An exercise bike's bottle holder is bent from 8 mm steel rod and hangs under a sloping frame tube; this part joins the two. The tube's underside has two M8 rivet nuts, 36 mm apart along the tube, with heads 16 mm across and 1.5 proud. Measured up the slope from the lower nut, two rods of the holder cross underneath, square to the tube, at 20 and 52 mm. The screw heads are 14 mm across and go in from below. Two full bottles of about 1 kg each hang 134 mm to either side, and people will knock them. Sweat and spilt drink reach it. 3,000 a year.

Rods and screws share the underside, so the first check is whether they clear each other. The heads take 7 mm each side of their centres and the rods 4. That leaves 9 mm beside the lower head, and 5 on either side of the upper one. A flat plate does it, with no bends.

It is 74 x 50 mm and 5 thick, with two 9 mm holes for the M8 screws. The 50 mm width gives each rod a long seat to weld on, against the twist when only one bottle is in place. The lower end stops 14 mm below its hole's centre, and the upper end runs 4 mm past the second rod so that the weld has metal on both sides.

I laser cut it from S355 steel, which welds to the rod, round the corners to 5 mm, and coat it together with the finished holder.

The model, in CadQuery:

```python
"""Holder plate. x runs up the slope, with the lower nut at 752 and the second rod at 804; the rods are welded to the face at z = 0."""

import cadquery as cq

RIM_AT = 804
HOLDER_SCREWS = (752, 788)
HOLDER_T = 5

x0, x1 = HOLDER_SCREWS[0] - 14, RIM_AT + 8

result = (
    cq.Workplane("XY")
    .center((x0 + x1) / 2, 0)
    .rect(x1 - x0, 50)
    .extrude(HOLDER_T)
    .edges("|Z")
    .fillet(5)
    .faces(">Z")
    .workplane(origin=(0, 0, HOLDER_T))
    .pushPoints([(m, 0) for m in HOLDER_SCREWS])
    .hole(9)
)
```
